One piece must serve as power key and charging-port cover on the flank of a cat toy car. Lengths x are from the axle, nose toward -x; heights from the seam; depths from the car's middle plane.

- Panel: face at depth 20.4, back at 19.1. Its round-ended opening, 17.9 x 12.5 mm, is centred at x = -31.3.
- Anchorage behind the panel: 1.3 mm pegs at x = -23.7, heights ±6.3, and a clamping face at depth 18.1.
- USB-C socket at x = -35, upright: mouth 8.34 x 2.56 at depth 20.0, shell 8.94 x 3.26, tongue 6.69 x 0.7 ending at depth 18.85.
- Switch plunger at x = -29.1: 3.5 across, top at depth 19.2, 0.25 travel, 1.6 N.
- Status lamps behind must show through.
- The cover opens with a fingernail, stays attached and keeps hair out.
- Quantity: 200,000 a year.

The cover has to bend, seal and let light through, so I press it in silicone. The pad is 17.7 x 12.3 mm, 0.1 mm clear of the panel all round, and stands 0.2 mm proud.

Its rear end steps down to a 1.1 mm flange with two holes for the pegs. The clamp leaves 1.0 mm, so the flange is squeezed by 0.1 mm and can't be pulled out. The front end is free to peel up.

A stopper 3 mm long and 0.2 mm oversize grips the USB mouth. It is hollow, because the socket's tongue stands in the way.

The key hangs on a web 0.8 mm thick and 10.4 mm across. Its boss stops 0.1 mm above the plunger, so the switch isn't held down at rest. Power and charge signs are sunk 0.2 mm into the face, and the front tip has a nail nick, with its centre at x = -40.35 and height 0. There a fingernail peels up the free end. On the lower edge at x = -28 the nick would be only 1.6 mm ahead of the clamped flange and 7 mm behind the stopper, so the nail would pull at the hinge. I cut it straight across the round tip, about 5 mm wide and 0.7 mm deep, because a round 2 mm dimple would take only the nail's corner.

The model, in build123d:

```python
"""Button pad. Key and charging flap in one: it goes in from behind the panel, where its flange stays clamped."""

import math
from build123d import *

DRAFT = 0.6
LEAD_IN = 0.3
FLANK_Y = 20.4
PANEL_T = 1.3
PANEL_BACK = FLANK_Y - PANEL_T
PAD_X = -31.3
PAD_SPAN = 5.4
PAD_R = 6.15
PAD_T = 1.4
PAD_PROUD = 0.2
PAD_FACE = FLANK_Y + PAD_PROUD
PAD_BACK = PAD_FACE - PAD_T
MARK_DEPTH, POWER_MARK_D, CHARGE_MARK_X, KEY_X, NICK_X, NICK_D = 0.2, 3.8, -34.6, -29.1, -40.35, 2
USB_X = -35
STOPPER_L = 3
STOPPER_GRIP = 0.2
KEY_WEB_D, KEY_WEB_T, KEY_BOSS_D, KEY_PLAY = 10.4, 0.8, 4.4, 0.1
FLANGE_FROM_X = -26.4
FLANGE_TO_X = -21.7
FLANGE_W = 16.4
FLANGE_T = 1.1
ANCHOR_D, ANCHORS = 1.4, [(-23.7, side * 6.3) for side in (-1, 1)]
SIDE_Y = 13.2
USB_W = 8.94
USB_T = 3.26
USB_H = 6.8
USB_MOUTH_W = 8.34
USB_MOUTH_T = 2.56
USB_TONGUE_W, USB_TONGUE_T = 6.69, 0.7
USB_MOUTH_Y = SIDE_Y + USB_H  # 0.4 under the flank: a seated plug's body, which stops 0.45 short of the mouth, stays outside the panel
SWITCH_H = 6
BASE = (Align.CENTER, Align.CENTER, Align.MIN)


def lean(height, angle=DRAFT):
    return abs(height) * math.tan(math.radians(angle))


def level(z, way=1):
    """A sketch plane at height z that looks up or down."""
    return Plane((0, 0, z), (1, 0, 0), (0, 0, way))


def post(x, y, d, root, tip, mode=Mode.ADD, angle=DRAFT):
    """A drafted boss or cored hole along z, d across at its tip."""
    radii = (d / 2 + lean(tip - root, angle), d / 2)
    with Locations((x, y, (root + tip) / 2)):
        Cone(*(radii if tip > root else radii[::-1]), abs(tip - root), mode=mode)


def bore(x, y, d, mouth, end, lead_in=0.0):
    """A plain hole along z, with a chamfer at its mouth."""
    with Locations((x, y, (mouth + end) / 2)):
        Cylinder(d / 2, abs(end - mouth), mode=Mode.SUBTRACT)
    if lead_in:
        post(x, y, d, mouth, mouth + math.copysign(lead_in, end - mouth), Mode.SUBTRACT, 45)


def oval(x, y, length, width, root, tip, mode=Mode.ADD, turn=0, angle=DRAFT):
    """A drafted round-ended pad or slot along z, with these sizes at its tip."""
    way, more = math.copysign(1, tip - root), 2 * lean(tip - root, angle)
    with BuildSketch(level(root, way)) as foot:
        with Locations((x, way * y)):
            SlotOverall(length + more, width + more, rotation=turn)
    extrude(foot.sketch, abs(tip - root), taper=angle, mode=mode)


def flange_outline():
    with BuildSketch() as outline:
        with Locations(((FLANGE_FROM_X + FLANGE_TO_X) / 2, 0)):
            RectangleRounded(FLANGE_TO_X - FLANGE_FROM_X, FLANGE_W, 1)
    return outline.sketch


with BuildSketch() as outline:
    with Locations((PAD_X, 0)):
        SlotCenterToCenter(PAD_SPAN, 2 * PAD_R)
with BuildPart() as flange:
    extrude(Pos(0, 0, PANEL_BACK) * flange_outline(), -FLANGE_T)
    extrude(Pos(0, 0, PANEL_BACK) * (flange_outline() & outline.sketch), PAD_BACK - PANEL_BACK, dir=(0, 0, 1))
    bore(KEY_X, 0, KEY_WEB_D, PAD_BACK, PANEL_BACK - FLANGE_T)
    for x, z in ANCHORS:
        bore(x, z, ANCHOR_D, PANEL_BACK, PANEL_BACK - FLANGE_T)
with BuildPart() as stopper:  # squeezed into the USB Type-C mouth, round the tongue: it holds the flap shut
    with BuildSketch(level(USB_MOUTH_Y)):
        with Locations((USB_X, 0)):
            SlotOverall(USB_MOUTH_W + STOPPER_GRIP, USB_MOUTH_T + STOPPER_GRIP, rotation=90)
    extrude(amount=-STOPPER_L)
    chamfer(stopper.edges().group_by(Axis.Z)[0], LEAD_IN)
    with Locations((USB_X, 0, USB_MOUTH_Y - STOPPER_L)):
        Box(USB_TONGUE_T, USB_TONGUE_W + 0.1, STOPPER_L - 0.9, align=BASE, mode=Mode.SUBTRACT)
with BuildPart() as pad:
    extrude(Pos(0, 0, PAD_BACK) * outline.sketch, PAD_T)
    fillet(pad.edges().group_by(Axis.Z)[-1], 0.4)
    with Locations((NICK_X, 0, PAD_FACE + 0.3)):  # nail nick, straight across the free front tip
        Cylinder(NICK_D / 2, 2 * PAD_R, rotation=(90, 0, 0), mode=Mode.SUBTRACT)
    with BuildSketch(level(PAD_FACE)):  # power and charge signs
        with Locations((KEY_X, 0)):
            Circle(POWER_MARK_D / 2)
            Circle(POWER_MARK_D / 2 - 0.45, mode=Mode.SUBTRACT)
            SlotOverall(2.3, 0.45, rotation=90)
        with Locations((CHARGE_MARK_X, 0)):
            Polygon((0.6, 1.7), (-0.9, -0.3), (-0.2, -0.3), (-0.6, -1.7), (0.9, 0.3), (0.2, 0.3), align=None)
    extrude(amount=-MARK_DEPTH, mode=Mode.SUBTRACT)
    with BuildSketch(level(PAD_BACK)):  # the key hangs on a thin web over a clear gap, its boss just above the switch's own plunger
        with Locations((KEY_X, 0)):
            Circle(KEY_WEB_D / 2)
            Circle(KEY_BOSS_D / 2, mode=Mode.SUBTRACT)
    extrude(amount=PAD_T - KEY_WEB_T, mode=Mode.SUBTRACT)
    bore(KEY_X, 0, KEY_BOSS_D + 1, PAD_BACK, SIDE_Y + SWITCH_H + KEY_PLAY)
    oval(USB_X, 0, USB_W + 0.1, USB_T + 0.1, PAD_BACK, USB_MOUTH_Y, Mode.SUBTRACT, turn=90)
    add(stopper.part)
    add(flange.part)

result = pad.part
```
